Design the lid for the open outer side of a robot's lower-arm cheeks; one shape must serve both cheeks. From the shoulder axis, the cheek's rim is rounded at 64 mm radius, then at 53 mm about the elbow axis 345 mm above, with a waist 47 mm each side at 215 mm. M4 threads lie in the rim at (±32, −46), (±55, 10), (±42, 135), (±41, 235), (±44, 337) and (±26, 382). Inside, screw heads stand 6 mm above the rim, up to 37 mm from the shoulder axis. The lid sees coolant and knocks but carries no load, and has to come off for service. The need is 6,000 a year.

Six thousand domed lids a year call for a moulding. PC-ABS takes knocks and paint. The shape is symmetrical left to right, so one tool serves both cheeks.

The lid rises 12 mm with a 2.5 mm wall, which leaves 9.5 mm inside over the 6 mm screw heads. Its edge is a quarter ellipse 29 mm wide, so the moulding has no corner to catch. The screw heads do show in that slope: on their outer side they stand 1 mm proud of it, and 2.5 mm at the waist.

Twelve wells sink the screws to a 3 mm thick seat on the rim. They take stepped screws whose 3 mm shoulder stops on the casting, so the preload does not creep away in the plastic. Nor do they squeeze a seal, so a bead of liquid gasket on the rim and round each screw hole keeps the coolant out. It is renewed whenever the lid has been off.

The outer screws are 428 mm apart. If shrinkage scatters by 0.2 %, that is 0.86 mm, or 0.43 mm at each end. The holes are therefore 6.2 mm round a 5 mm shoulder, which gives 0.6 mm each way.

The part in CadQuery (millimetres):

```python
"""Arm cover. The origin lies on the shoulder axis, in the arm's middle plane; Z points to the elbow, Y out of the cheek, and the rim is y = 98."""

import math
import cadquery as cq

LOWER_ARM = 345


def polar(radius, angle):
    return radius * math.cos(math.radians(angle)), radius * math.sin(math.radians(angle))


CHEEK_RIM = 98
CHEEK_OUT = 110
SHOULDER_CHEEK, ELBOW_CHEEK, WAIST, WAIST_AT, WAIST_CURVE = 64, 53, 47, 215, 900
CHEEK = [(0, 0, SHOULDER_CHEEK), (WAIST + WAIST_CURVE, WAIST_AT, -WAIST_CURVE), (0, LOWER_ARM, ELBOW_CHEEK), (-WAIST - WAIST_CURVE, WAIST_AT, -WAIST_CURVE)]
COVER_WALL, COVER_SEAT = 2.5, 3
COVER_TAP = 4
COVER_SCREW = (5, 8)  # stepped screw: shoulder and head
LONG_COVER_PLAY = 1.2
COVER_SHOULDER = 29  # the cover's edge is a quarter ellipse of this width
ARM_SCREWS = [polar(56, -55), polar(56, 10), (42, 135), (41, 235), (polar(45, -10)[0], LOWER_ARM + polar(45, -10)[1]), (polar(45, 55)[0], LOWER_ARM + polar(45, 55)[1])]
ARM_COVER_TAPS = [cq.Vector(side * x, CHEEK_RIM, z) for x, z in ARM_SCREWS for side in (-1, 1)]


def turned(profile, mouths):
    """Solids of revolution about Y from (radius, height) points, one at each mouth."""
    solid = cq.Workplane("XY").polyline(profile).close().revolve(360, (0, 0), (0, 1)).val()
    return cq.Workplane("XY").newObject([solid.translate(m) for m in mouths])


def contour(circles, y, inset=0):
    """The outline at height y that runs anticlockwise round circles (u, v, radius); a negative radius is a hollow curve."""
    rounds = [(cq.Vector(u, v), r - inset) for u, v, r in circles]
    ways = [math.atan2((b - a).y, (b - a).x) - math.acos((p - q) / (b - a).Length) for (a, p), (b, q) in zip(rounds, rounds[1:] + rounds[:1])]

    def on_round(k, angle):
        centre, r = rounds[k % len(rounds)]
        return centre.x + r * math.cos(angle), centre.y + r * math.sin(angle)

    outline = cq.Workplane("XZ", origin=(0, y, 0)).moveTo(*on_round(0, ways[-1]))
    for k, (_, r) in enumerate(rounds):
        sweep = (ways[k] - ways[k - 1]) % math.tau - (r < 0) * math.tau
        outline = outline.threePointArc(on_round(k, ways[k - 1] + sweep / 2), on_round(k, ways[k])).lineTo(*on_round(k + 1, ways[k]))
    return outline.close().val()


def screw_bosses(mouths, height):
    radius, length = (2.6 * COVER_TAP + 3) / 2, height + 2
    tip = radius - length * math.tan(math.radians(1))
    return turned([(0, height), (radius, height), (tip, height - length), (0, height - length)], mouths)


def screw_wells(mouths, height, play):
    """Moulded wells for the screws, whose heads lie COVER_SEAT above the rim."""
    shoulder, head = COVER_SCREW
    well, hole = (head + play) / 2 + 0.15, (shoulder + play) / 2
    return turned([(0, 0), (hole, 0), (hole + 0.1, COVER_SEAT), (well, COVER_SEAT), (well + 0.02 * height, height), (0, height)], mouths)


def dome(wall):
    rise, run = CHEEK_OUT - CHEEK_RIM - wall, COVER_SHOULDER - wall
    rows = [(rise * s, wall + run * (1 - c) + 0.4 * s) for c, s in (polar(1, t) for t in range(0, 91, 15))]
    return cq.Workplane(obj=cq.Solid.makeLoft([contour(CHEEK, CHEEK_RIM + y, inset) for y, inset in rows]))


arm_cover_outside = dome(0).cut(screw_wells(ARM_COVER_TAPS, 12, LONG_COVER_PLAY))
arm_cover_room = dome(COVER_WALL).cut(screw_bosses(ARM_COVER_TAPS, 12))

result = arm_cover_outside.cut(arm_cover_room)
```
